A street sweeper's sloping front screen is 4 mm ABS and must be held down on the steel cage without a screw showing outside.
- Datum: the screw's axis, on top of the cage tube. The tube is 30 mm wide fore and aft and runs across the machine.
- An M6 x 16 screw comes up through the tube's 2 mm top wall.
- The screen's inner face is 55 mm over the tube at the screw and rises backward at about 31°. It is flat for 30 mm to the outer side and further to the inner side. The block is bonded to it.
- Load: 200 N in any direction, from a person leaning on the screen.
- Dry side of the skin, but damp; warm in the sun.
- Two on each machine, 345 mm to either side of its middle, 400 a year. Two more blocks hold the screen's foot on the cage, 680 mm down the slope.

Glue holds the ABS, and a thread holds the cage, so the block needs a sloping top and a tapped foot. I saw it from 50 x 20 mm bar in 6061-T6. Unlike the thin skin, it has depth for an M6 thread, and it needs no mould.

The 20 mm side lies fore and aft, so the foot stays within the 30 mm tube. The 50 mm side runs across the machine, where the screen is flat, and gives the bond its area: 50 x 23 mm on the slope. At 200 N that is 0.17 MPa.

The sun loads the bond too. When the screen is 40 degrees warmer, the ABS outgrows the steel by 1.1 mm at each block across the machine and by as much along the slope, 1.5 mm together. A stiff glue would have to hold that back, and could tear off. So the block's sloping top stays 3.5 mm below the skin, measured straight down. That leaves room for a layer of elastic polyurethane 3 mm thick, which then shears by half its thickness. The two blocks at the screen's foot must take their half of the growth along the slope, so I ask their designer for the same 3 mm layer there.

The top is cut to the screen's slope, which makes the block, with room for the glue, about 46 mm high in front and 58 mm behind. The thread enters the foot by 20 mm; the screw uses 14 mm of it.

The model, in CadQuery:

```python
"""Brow block."""

import math
import cadquery as cq

SIDES = (1, -1)  # left, right


def tan(angle):
    return math.tan(math.radians(angle))


WALL = 4
SCREEN_AT, SCREEN_SLOPE, BROW_SLOPE = (-196, 1008), 40.5, 30.5
BROW_Y = 232
BROW_Z = SCREEN_AT[1] + (BROW_Y - SCREEN_AT[0]) * tan(SCREEN_SLOPE)
BROW_R = 1500


def brow_height(y, inset):
    """Height of the rounded brow on the centre line. inset: 0 outside, WALL inside."""
    middle = math.radians((SCREEN_SLOPE + BROW_SLOPE) / 2)
    reach = BROW_R / math.cos(math.radians((SCREEN_SLOPE - BROW_SLOPE) / 2))
    center_y = BROW_Y + reach * math.sin(middle)
    center_z = BROW_Z - reach * math.cos(middle)
    return center_z + math.sqrt((BROW_R - inset) ** 2 - (y - center_y) ** 2)


HOOPS = {"Front hoop": (325, 1368), "Middle hoop": (900, 1646), "Rear hoop": (1790, 1632)}  # y, top
BLOCK = (50, 20)
GLUE = 3  # a layer of elastic polyurethane, which gives when the screen outgrows the cage in the sun


def shell_block(y, z):
    """Bonded inside the screen; a bolt comes up into it through the cage."""
    a, b = (brow_height(y + s * BLOCK[1] / 2, WALL) - z for s in SIDES)
    drop = GLUE * math.hypot(a - b, BLOCK[1]) / BLOCK[1]
    half = BLOCK[1] / 2
    block = (
        cq.Workplane("YZ")
        .polyline([(-half, 0), (half, 0), (half, a - drop), (-half, b - drop)])
        .close()
        .extrude(BLOCK[0] / 2, both=True)
    )
    return block.cut(cq.Workplane("XY").circle(6 / 2).extrude(20))


result = shell_block(*HOOPS["Front hoop"])
```
